Two upright plates, one on each side, hold and guard the camera at the nose of a quadcopter. Sizes are given as (distance ahead of the craft's centre, height above ground), in mm.

- Each plate's inner face is 10 mm from the midline; blades pass 17.7 mm from the midline.
- The lower deck offers a tongue 6 long and 1.8 thick, centred at 42.5, top face at height 5. The upper deck's is 3.5 long and 1.8 to 2.2 thick, centred at 40.25, underside at height 25. Both project 2.5 mm.
- Behind 37.3 the lower deck, and behind 35.5 the upper, is too wide to pass.
- M3 cross spacers at (56, 36) and (65.5, 9.5).
- Camera: 19 mm square, M2 screw at (54.5, 23.6), usually tilted 30 degrees. A larger one uses two fixings 3.4 mm either side of that point.
- The nose rests on these plates and the tail on one screw head; the other screw heads under the deck reach down to height 1.
- Crashes, damp. No carbon or glass fibre in stock. 1,000 a year.

In flight the camera weighs next to nothing; crashes and fit decide the shape. I rout it from 2.5 mm phenolic laminate, flush with the tongues. Nothing on it is handed, so one shape serves both sides.

Closed mortises take the tongues, so the plate can't lift off either deck. They have 0.05 mm of play in length, and round reliefs of 0.65 mm radius in their corners let square tongues seat. The lower mortise fixes the height; the upper one is tall enough for the thickest sheet.

A large window leaves a hoop round the camera's side. Into it reaches a lobe 6.6 mm wide, set to the 30 degree tilt, with the pivot hole and a pair of curved slots for the larger camera. Round lobes of 3.6 mm radius surround the spacer screws.

The lower edge runs down to the ground as a keel, which keeps all the deck's screw heads but the tail's 1 mm clear. A short tail lies over the upper deck.

The part in CadQuery (millimetres):

```python
"""Cage plate. Drawn flat: x is the craft's y, which runs aft from its centre, so places ahead of it are negative; y is the craft's z, the height above ground."""

import math
import cadquery as cq

PLATE, PLATE_SCATTER, ARM_T, CLAMP_T, CAGE_T = 2, 0.2, 4, 1.5, 2.5
POST_LONG = 20
POST_SHORT = POST_LONG - ARM_T - CLAMP_T
Z_BOTTOM = 3  # the craft stands on the cage's two keels and the tail screw's head
Z_ARM = Z_BOTTOM + PLATE
Z_CLAMP = Z_ARM + ARM_T
Z_DECK = Z_CLAMP + CLAMP_T
Z_TOP = Z_DECK + POST_SHORT
M3_HOLE, M2_HOLE = 3.2, 2.2
CORNER = 0.9  # least inside radius of the routed plates, but for the reliefs in the cage plates
LOW_TENON, TOP_TENON, TENON_T, TENON_PLAY, MORTISE_RELIEF = (-42.5, 6), (-40.25, 3.5), PLATE - PLATE_SCATTER, 0.05, 0.65
BRIDGE_Y = -35.5  # the cage plate's rear edge, where it passes through a notch in the top plate
Z_FIN = Z_TOP + PLATE + PLATE_SCATTER + TENON_PLAY  # the cage plate's tail lies over the top plate
CROSS_POSTS = [(-56, 36), (-65.5, 9.5)]  # y, z
CAGE_LOBE = 3.6
LOBE_ROOTS = [(-59.6, 36), (-52.8, 34.3), (-66.3, 13), (-63.3, 6.6)]  # where the lobes meet the plate's edge, roughly
CAGE_EDGE = [(-65.5, 7.4, 0), (-44, 0, 6), (-37.5, 0, 3), (-37.5, 11, 20), (BRIDGE_Y, 22, 8), (BRIDGE_Y, Z_FIN, 0), (-27.5, Z_FIN, 0), (-27.5, 27.9, 0),
             (-41, 30.7, 30), (-56, 35.3, 0), (-59.6, 36, 0), (-67.3, 25, 22), (-66, 9.5, 0)]
CAGE_WINDOW = [(-57.3, 31, 1), (-62.6, 22.5, 9), (-60.5, 12, 2), (-46.3, 6.6, 2), (-43.2, 24.3, 2)]
PIVOT = (-54.5, 23.6)  # y, z
PIVOT_LOBE, SLOT_R, SLOT_SWEEP = 6.6, 3.4, 20
CAMERA_TILT = 30


def outline(corners):
    """A closed wire from its corners (x, y, radius)."""
    ends = []
    for before, (x, y, radius), after in zip(corners[-1:] + corners, corners, corners[1:] + corners[:1]):
        at = cq.Vector(x, y)
        back, on = (cq.Vector(*before[:2]) - at).normalized(), (cq.Vector(*after[:2]) - at).normalized()
        half = back.getAngle(on) / 2
        run = radius / math.tan(half)
        ends.append((at + back * run, at + (back + on).normalized() * (radius / math.sin(half) - radius), at + on * run))
    wire = cq.Workplane("XY").moveTo(ends[-1][2].x, ends[-1][2].y)
    for start, middle, end in ends:
        wire = wire.lineTo(start.x, start.y)
        if (end - start).Length > 1e-6:
            wire = wire.threePointArc((middle.x, middle.y), (end.x, end.y))
    return wire.close()


def mortise(middle, length, low, high):
    """A mortise with round reliefs above and below its corners."""
    left, right = middle - (length + TENON_PLAY) / 2, middle + (length + TENON_PLAY) / 2
    r = MORTISE_RELIEF
    return (
        cq.Workplane("XY")
        .moveTo(left, low)
        .lineTo(left, high)
        .threePointArc((left + r, high + r), (left + 2 * r, high))
        .lineTo(right - 2 * r, high)
        .threePointArc((right - r, high + r), (right, high))
        .lineTo(right, low)
        .threePointArc((right - r, low - r), (right - 2 * r, low))
        .lineTo(left + 2 * r, low)
        .threePointArc((left + r, low - r), (left, low))
        .close()
        .extrude(CAGE_T)
    )


mortises = ((*LOW_TENON, Z_ARM - TENON_T - TENON_PLAY / 2, Z_ARM + TENON_PLAY / 2), (*TOP_TENON, Z_TOP - TENON_PLAY, Z_FIN))
tilt = math.radians(90 - CAMERA_TILT)
camera = cq.Workplane(cq.Plane(origin=(*PIVOT, 0), xDir=(math.cos(tilt), math.sin(tilt), 0), normal=(0, 0, 1)))

# the lobe that carries the camera
lobe = camera.center(SLOT_R, 0).slot2D(12 + PIVOT_LOBE, PIVOT_LOBE).extrude(CAGE_T)
window = (
    outline(CAGE_WINDOW)
    .extrude(CAGE_T)
    .cut(lobe)
    .edges("|Z")
    .edges(cq.selectors.BoxSelector((-56, 26, -1), (-46, 31, CAGE_T + 1)))
    .fillet(CORNER)
)

# paired slots for a larger camera
c, s = math.cos(math.radians(SLOT_SWEEP / 2)), math.sin(math.radians(SLOT_SWEEP / 2))
inner, outer = SLOT_R - 1, SLOT_R + 1
slot = (
    camera.moveTo(inner * c, -inner * s)
    .threePointArc((inner, 0), (inner * c, inner * s))
    .tangentArcPoint((outer * c, outer * s), relative=False)
    .threePointArc((outer, 0), (outer * c, -outer * s))
    .tangentArcPoint((inner * c, -inner * s), relative=False)
    .close()
    .extrude(CAGE_T)
)

plate = outline(CAGE_EDGE).extrude(CAGE_T).pushPoints(CROSS_POSTS).circle(CAGE_LOBE).extrude(CAGE_T)
roots = [plate.edges("|Z").edges(cq.selectors.NearestToPointSelector((x, y, CAGE_T / 2))).val() for x, y in LOBE_ROOTS]
plate = plate.newObject(roots).fillet(2)

relief = (
    cq.Workplane("XY")
    .moveTo(BRIDGE_Y, Z_FIN)
    .threePointArc((BRIDGE_Y + MORTISE_RELIEF, Z_FIN + MORTISE_RELIEF), (BRIDGE_Y + 2 * MORTISE_RELIEF, Z_FIN))
    .close()
    .extrude(CAGE_T)
)
plate = plate.cut(relief)
for place in mortises:
    plate = plate.cut(mortise(*place))
plate = plate.cut(window).cut(slot).cut(slot.rotate((*PIVOT, 0), (*PIVOT, 1), 180))

holes = cq.Workplane("XY").pushPoints(CROSS_POSTS).circle(M3_HOLE / 2).extrude(CAGE_T)
pivot_hole = cq.Workplane("XY").center(*PIVOT).circle(M2_HOLE / 2).extrude(CAGE_T)

result = plate.cut(holes).cut(pivot_hole)
```
